Between a tank window's glass and the steel nut that clamps it goes a soft ring, on the dry side. We need 3,000 a year, plus spares.

- Nut, measured from its clamping face: opening 65 mm, its edge broken to 65.6 mm; an undercut 84 mm in diameter and 1.3 mm high, then a mouth of 81 mm. The ring goes in through the mouth and must stay in when the nut is off.
- Glass: flat face 79 mm in diameter, to sit 1 mm above the clamping face within 0.05 mm.
- Load: 5.6 kN, spread evenly.
- The nut turns about 80° under load while the glass must stay still and unscratched.
- Fitted at 20 °C, used from -10 to 120 °C.
- The ring must never show in the opening.

The nut has to slide under load without dragging or scratching the glass, at up to 120 °C, which suits PTFE. A plain ring can be turned, bored and parted off sintered tube with no mould.

At 83 mm outside it is 2 mm larger than the mouth, so it stays captive, yet at 1 mm thick it bows enough to be tucked in. The 1 mm left in the undercut is for heat: over 100 °C the ring grows about 1.0 mm and the steel 0.14 mm.

The bore is 66.5 mm. Even pushed 0.5 mm to one side, the ring stays outside the 65 mm opening. Contact with the glass runs from 66.5 to 79 mm, about 1,430 mm², so 5.6 kN gives 3.9 MPa. Thickness is held to 0.05 mm because it places the glass.

The model, in OpenSCAD:

```openscad
// Flat gasket.

$fn = 192;

GASKET_D = 83;  // with room to grow in the undercut when hot
GASKET_ID = 66.5;
GASKET_T = 1;

linear_extrude(height = GASKET_T)
    difference() {
        circle(d = GASKET_D);
        circle(d = GASKET_ID);
    }
```
